Stations are in mm rearward from the rear face of a night viewer's body. This part fixes the eyepiece there and guides it.

- Body: female thread M38 x 0.75 from −7.7 to −2.8, then a 38.6 bore to 0. The joint must hold water out with a 1 mm O-ring.
- Lens cell: 30 mm diameter, slides without turning. Its own greased O-ring travels from −4.9 to 1.0. Two opposite lugs, 37.9 over their tips and 30.6 wide across flats, start at 7.5. They move 1.5 back, and 4.4 forward to a stop on your part.
- Hand ring: turns on your part with a 38.7 bore, front face at 0.9, pressed forward. Its right-handed nut, 36.7 bore, drives the lugs from 2.4 to 15.7.
- Rear adapter: female thread M36 x 0.75 from 18 to 21.8, then a shoulder at 23 that seats on your part.

Users may force the ring at its stops.

The lugs must reach the ring outside while the cell slides inside, so the rear of this part is a fork. Two prongs, each 14 mm wide, leave the lugs free between them. Their flat inner faces stand 30.7 mm apart and guide the 30.6 mm lugs, which stops the cell turning. The root of the fork, at station 3.1, is the forward stop. The adapter's thread runs over both prong ends and ties them together.

It is turned from aluminium 6061, the fork is milled, and it is anodised black. The bore is 30.05 mm for the cell. A short cone at the fork's root leads the cell's O-ring in.

A 37 mm groove in the 38.6 mm body bore squeezes the 1 mm O-ring 20 %. Behind it a 40.5 mm flange, 0.9 mm thick, seats on the body and gives the hand ring a face to run against. A 38.5 mm journal centres that ring. The prongs are 36 mm over their backs and clear its nut.

Both threads are right-handed, and friction alone wouldn't lock them. A user who forces the ring at the forward stop turns it anticlockwise, seen from the eye; that could unscrew this part from the body, and the ring's drag could unscrew the adapter from the fork. So both threads are bonded with epoxy at assembly. It is brushed thinly into the body's thread, no further back than station −4.2, to stay clear of the O-ring, and onto the backs of the prongs, clear of the cell. Even at 1 MPa, low for epoxy on the PBT body, the 3 mm of bonded M38 thread holds π x 38 x 3 x 19 = 6800 N·mm, or 6.8 N·m, against perhaps 3 N·m from a hand. The adapter's 3.8 mm of thread meets only the two prongs. At 5 MPa, low for epoxy on anodised aluminium, it holds 2 x 14 x 3.8 x 18 x 5 = 9600 N·mm, or 9.6 N·m. Neither joint can be undone for repair without breaking its bond.

CAD program (CadQuery, mm):

```python
"""Eyepiece mount.

The solid's z runs rearward from its front end, which lies at the brief's station -7.2.
Names that end in _X are stations too, but with the body's rear face at 27 instead of 0.
"""

import cadquery as cq

EDGE = 0.25  # chamfer of turned corners
FIT = 0.05
GLUE = 0.1
BODY_D = 43
REAR_X = 27
REAR_THREAD = (38, 0.75)  # bonded with epoxy at assembly, like FORK_THREAD
REAR_BORE = 38.6
REAR_BORE_X = 24.2
EYE_CELL_D = 30
FLATS = 30.6
SEGMENT_X = 34.5
DIOPTRE_IN = 4.4
MOUNT_X, MOUNT_FLANGE_D, FORK_THREAD, FORK_END_X, PRONG_W, JOURNAL_D, JOURNAL_L = 19.8, 40.5, (36, 0.75), 50, 14, 38.5, 1.5
DIOPTRE_X = 27.9

root = SEGMENT_X - DIOPTRE_IN  # of the fork, where a cone leads the O-ring in

# radii and stations of the turned profile
thread_r, thread_end = REAR_THREAD[0] / 2, REAR_BORE_X + 0.1
neck_r, neck_end = (REAR_BORE - 1.6) / 2, REAR_BORE_X + 1.6
seat_r = (REAR_BORE - GLUE) / 2
flange_r = MOUNT_FLANGE_D / 2
journal_r, journal_end = JOURNAL_D / 2, DIOPTRE_X + JOURNAL_L - 0.3
fork_r = FORK_THREAD[0] / 2
cell_r = (EYE_CELL_D + FIT) / 2
bore_r = FLATS / 2
thread_edge = 0.2  # smaller chamfer on the low step behind the rear thread

mount = (
    cq.Workplane("XZ", origin=(0, 0, -MOUNT_X))
    .polyline([
        # outside
        (thread_r - EDGE, MOUNT_X),
        (thread_r, MOUNT_X + EDGE),
        (thread_r, thread_end - thread_edge),
        (thread_r - thread_edge, thread_end),
        (neck_r, thread_end),
        (neck_r, neck_end),
        (seat_r - EDGE, neck_end),
        (seat_r, neck_end + EDGE),
        (seat_r, REAR_X),
        (flange_r - EDGE, REAR_X),
        (flange_r, REAR_X + EDGE),
        (flange_r, DIOPTRE_X - EDGE),
        (flange_r - EDGE, DIOPTRE_X),
        (journal_r, DIOPTRE_X),
        (journal_r, journal_end - EDGE),
        (journal_r - EDGE, journal_end),
        (fork_r, journal_end),
        (fork_r, FORK_END_X - EDGE),
        (fork_r - EDGE, FORK_END_X),
        # inside
        (bore_r + EDGE, FORK_END_X),
        (bore_r, FORK_END_X - EDGE),
        (bore_r, root),
        (cell_r, root - 0.8),
        (cell_r, MOUNT_X + EDGE),
        (cell_r + EDGE, MOUNT_X),
    ])
    .close()
    .revolve(360, (0, 0, 0), (0, 1, 0))
)

# leaves two prongs
result = (
    mount.copyWorkplane(cq.Workplane("XY", origin=(0, 0, root - MOUNT_X)))
    .rect(FLATS + GLUE, BODY_D)
    .cutBlind(FORK_END_X)
    .copyWorkplane(cq.Workplane("XY", origin=(0, 0, root - MOUNT_X)))
    .pushPoints([(0, -(PRONG_W + BODY_D) / 2), (0, (PRONG_W + BODY_D) / 2)])
    .rect(BODY_D, BODY_D)
    .cutBlind(FORK_END_X)
)
```
